We need the window of a rolling ball robot: one half of its closed shell, which also runs on the floor. People and cameras look through it, so it must be clear.

Measure from the ball's centre, with z = 0 at the seam. An aluminium ring inside the seam has a radius of 196.5 mm up to z = 10. A collar on it, 198.2 mm in radius, spans z = 1.25 to 3.25. A foam gasket, 2.5 mm thick and 200 mm in outer radius, lies across the seam and should be squeezed to 1.7 mm between the two halves. Six radial M2.5 countersunk screws, evenly spaced at z = 7, enter the ring.

The mechanism inside reaches a radius of 191.5 mm and can sag 3.1 mm more. A bump sends about 300 N from the ring into the rim. Four a year, for indoor use; no tool over €1,500.

Four clear domes a year can't pay for an injection mould, so I thermoform PETG in a simple hollow tool. Plain PET would turn cloudy when formed this thick. A hemisphere has twice the area of its disc, so a mean wall of 4 mm needs sheet of about 8 mm. The outside radius is 200 mm, flush with the gasket. The inside, at 196 mm, clears the sagging mechanism by 1.4 mm where the wall is 4 mm. The tool sets only the outside, so a thicker wall grows inward, and beyond 5.4 mm the sagging mechanism strikes it. The sheet stretches least near the rim, so measure each dome there, and rout and polish the inside back wherever the wall exceeds 5 mm.

The formed wall will vary, so the fits are routed afterwards. A seat of 196.7 mm radius slides over the ring, and a rebate of 198.4 mm clears the collar. The shoulder between them lands on the collar at z = 3.25 with 1.5 mm of overlap. Seat and shoulder carry the bump, so the screws don't have to.

The rim ends at z = 0.85, which leaves 1.7 mm between two halves for the gasket. Six 2.9 mm holes are countersunk so that the heads end within about 0.1 mm of flush and the ball rolls smoothly.

The model, in FreeCAD:

```python
"""Hemisphere."""

import math
import FreeCAD as App
import Part
from FreeCAD import Vector

CLEAR = {2.5: 2.9, 3: 3.4, 4: 4.5}  # ISO 273 medium
SUNK_HEAD = {2.5: 5.6, 3: 6.72}  # ISO 10642
SHELL_R, SHELL_WALL = 200, 4
SEAM = 1.7  # the foam gasket as squeezed between the rims
GASKET_SHEET = 2.5
SHELL_SCREWS = 6
SHELL_SCREW_Z = 7
RING_R, RING_H = 196.5, 20
COLLAR_R, COLLAR_Z = 198.2, GASKET_SHEET / 2 + 2  # a collar on each side of the gasket carries a hemisphere and sets the gasket's squeeze
SEAT_PLAY, SEAT_Z = 0.2, RING_H / 2 + 0.5  # the seat in each rim ends clear of the ring's face
SEAT_R, REBATE_R = RING_R + SEAT_PLAY, COLLAR_R + SEAT_PLAY  # the shoulder between them is routed at both edges, whatever the formed wall


def polar(radius, degrees):
    return radius * math.cos(math.radians(degrees)), radius * math.sin(math.radians(degrees))


def shell_screw_seats(z):
    """Points on the shell's skin, each with its outward direction, level with the ring."""
    return [(Vector(*polar(math.sqrt(SHELL_R**2 - z**2), a), z), Vector(*polar(1, a), 0)) for a in range(0, 360, 360 // SHELL_SCREWS)]


below = Part.makeCylinder(SHELL_R + 1, SHELL_R + 1 + SEAM / 2, Vector(0, 0, -SHELL_R - 1))
dome = Part.makeSphere(SHELL_R).cut(below)
dome = dome.cut(Part.makeSphere(SHELL_R - SHELL_WALL))
dome = dome.cut(Part.makeCylinder(SEAT_R, SEAT_Z))
dome = dome.cut(Part.makeCylinder(REBATE_R, COLLAR_Z))

sink_r = SUNK_HEAD[2.5] / 2 + 0.2
for point, outward in shell_screw_seats(SHELL_SCREW_Z):
    top = point + outward * 0.2
    hole = Part.makeCylinder(CLEAR[2.5] / 2, 2 * SHELL_WALL, top, -outward)
    sink = Part.makeCone(sink_r, 0, sink_r, top, -outward)  # 90 degrees
    dome = dome.cut(hole.fuse(sink))

result = dome
Part.show(result)
```
